Closes the outlet end of a small adhesive pump and joins it to a manifold. Two pumps lean together in a V.

Datum: the manifold seat, z up the pump axis, x away from the other pump.

- Pump body: 35 mm round, flats at y = ±14, starting at z = 13.5. Two M3 x 16 screws hold this piece to it, at x = -4.5, y = ±8; their heads must stay below the seat.
- Two M3 screws from the manifold pass through to the pump body at x = 10.5, y = ±6.5.
- Manifold pin: 3 mm, standing 3 out at x = 13.5.
- Stator sleeve: 12 mm, its lower stop at z = 4.5, with an O-ring centred near z = 7.2.
- The rotor sweeps 5.8 mm across, above that stop.
- The other pump's mirror plane meets this axis 31.5 below the seat, at 16 degrees.
- 40 bar. 400 a year.

Nearly every working surface is concentric, so the piece is turned from 6061-T6 bar. The flats, the mitre and the screw holes are milled afterwards.

The 12 mm bore stops at a floor 4.5 mm from the seat, which is the sleeve's lower stop. The outlet through that floor is 6 mm, just wider than the rotor's sweep, so it does not throttle the stream. Round it in the seat is a gland 9 across and 1.2 deep for an O-ring of 1.5 mm cord.

The sleeve's O-ring has to enter without being cut, so the bore opens to 12.8 mm at the top over a 1.2 mm ramp.

The mitre follows the plane between the pumps, with 0.05 mm left free. At the seat it passes 9 mm from the axis, which leaves 1.5 mm beside the 6 mm counterbores. These are 3.5 deep and hide the 3 mm screw heads. The pin's hole is 3.1 mm, for easy fitting.

CAD program (CadQuery, mm):

```python
"""Housing end."""

import math

import cadquery as cq

M3 = (3, 0.5)  # diameter, pitch
CLEARANCE = {M3: 3.4}
LEAD_IN = 0.5
SLIDE_PLAY = 0.1
CORD = 1.5
GLAND_DEPTH = 1.2
V_ANGLE = 16  # each pump axis's lean; the W_ stations run up a pump axis from where the two meet
W_END = 31.5
W_HOUSING = 45
END_H = W_HOUSING - W_END
PUMP_D = 35
FLAT_Y = 14
MITRE_GAP = 0.05
END_SCREWS = [(-4.5, -8), (-4.5, 8)]
END_SCREW_SINK = 3.5
FOOT_SCREWS = [(10.5, -6.5), (10.5, 6.5)]
M3_BORE = 6
PIN_U, PIN_D, PIN_L = 13.5, 3, 6  # clocks each pump on the manifold
OUTLET_D = 6
OUTLET_RING = 6
W_STATOR = 36
SLEEVE_D = 12
MOUTH_D = 12.8
MOUTH_RAMP = 1.2


def half_section(*corners):
    """The sketch of a turned piece through the corners (diameter, z)."""
    return cq.Workplane("XZ").polyline([(diameter / 2, z) for diameter, z in corners]).close()


def mitre(z):
    """The x, at height z, of the plane between the two pumps."""
    lean = math.radians(V_ANGLE)
    return (MITRE_GAP - (W_END + z) * math.sin(lean)) / math.cos(lean)


floor, gland = W_STATOR - W_END, OUTLET_RING + 2 * CORD

envelope = (
    cq.Workplane("XZ")
    .polyline([(mitre(0), 0), (PUMP_D, 0), (PUMP_D, END_H), (mitre(END_H), END_H)])
    .close()
    .extrude(FLAT_Y, both=True)
)

end = (
    half_section((gland, 0), (PUMP_D, 0), (PUMP_D, END_H), (MOUTH_D, END_H), (SLEEVE_D, END_H - MOUTH_RAMP),
                 (SLEEVE_D, floor), (OUTLET_D, floor), (OUTLET_D, GLAND_DEPTH), (gland, GLAND_DEPTH))
    .revolve(360, (0, 0), (0, 1))
    .intersect(envelope)
    .faces("<Z")
    .workplane(origin=(0, 0, 0))
    .pushPoints(END_SCREWS)
    .cboreHole(CLEARANCE[M3], M3_BORE, END_SCREW_SINK)
    .pushPoints(FOOT_SCREWS)
    .hole(CLEARANCE[M3])
    .pushPoints([(PIN_U, 0)])
    .hole(PIN_D + SLIDE_PLAY, PIN_L / 2 + LEAD_IN)
)

result = end
```
